A sprung arm with two side plates, 84 mm apart inside, swings on this pin. Start from the inner face of the first plate. Two flanged plastic bushes of 12 mm bore, fixed in a block on the frame, take up the length from 0.1 to 49.1 mm. The rest, up to the second plate, is for a torsion spring with a 21 mm inside diameter and a spacer ring at each end, bored 18.5 mm. Each plate has a 6.6 mm hole on the pin's axis for an M6 screw. The arm swings 40°, and the spring's two legs together push with up to about 100 N. The pin turns with the arm, in rain and dirt. One per trolley makes 20 a year.

One pin does three jobs: journal, spring arbor and spacer for the side plates. Turning gives both diameters on one axis, and 303 stainless gives the plastic bushes a surface that won't rust.

The journal is 11.96 mm for the 12 mm bushes and 49.2 mm long, so the arm has about 0.2 mm of end play. It then steps up to 18 mm, which carries the spacer rings and leaves the coil room to close as it winds. The step also runs against the second bush's flange.

The spring's push lies within 35 mm of that step, so the journal sees at most 100 N × 35 mm = 3.5 N m, or 21 MPa. The full length is 84 mm, with an M6 thread 14 mm deep in each end to clamp the plates.

The model, in OpenSCAD:

```openscad
// Pivot pin.

$fn = 96;

eps = 0.01;
PITCH = 1;  // M6
POINT = 0.3;  // height of a drill's point over its diameter
CHEEK_Y = [-570, -486];  // inner faces of the two cheeks
PIVOT_D = 12;
ARBOR_D = 18;
PIVOT_L = 49.2;

r = PIVOT_D / 2 - 0.02;
arbor = ARBOR_D / 2;
length = CHEEK_Y[1] - CHEEK_Y[0];

// Blind thread up from the origin, drilled three pitches deeper.
module tapped(m, depth) {
    d = m - PITCH;
    drilled = depth + 3 * PITCH;
    rotate_extrude()
        polygon([
            [0, -eps],
            [m / 2, -eps],
            [m / 2, depth],
            [d / 2, depth],
            [d / 2, drilled],
            [0, drilled + POINT * d]
        ]);
}

difference() {
    // Half section through the z axis, as radius and height.
    rotate_extrude()
        polygon([
            [0, 0],
            [r - 0.5, 0],
            [r, 0.5],
            [r, PIVOT_L],
            [arbor, PIVOT_L],
            [arbor, length - 0.5],
            [arbor - 0.5, length],
            [0, length]
        ]);
    tapped(6, 14);
    translate([0, 0, length])
        mirror([0, 0, 1])
            tapped(6, 14);
}
```
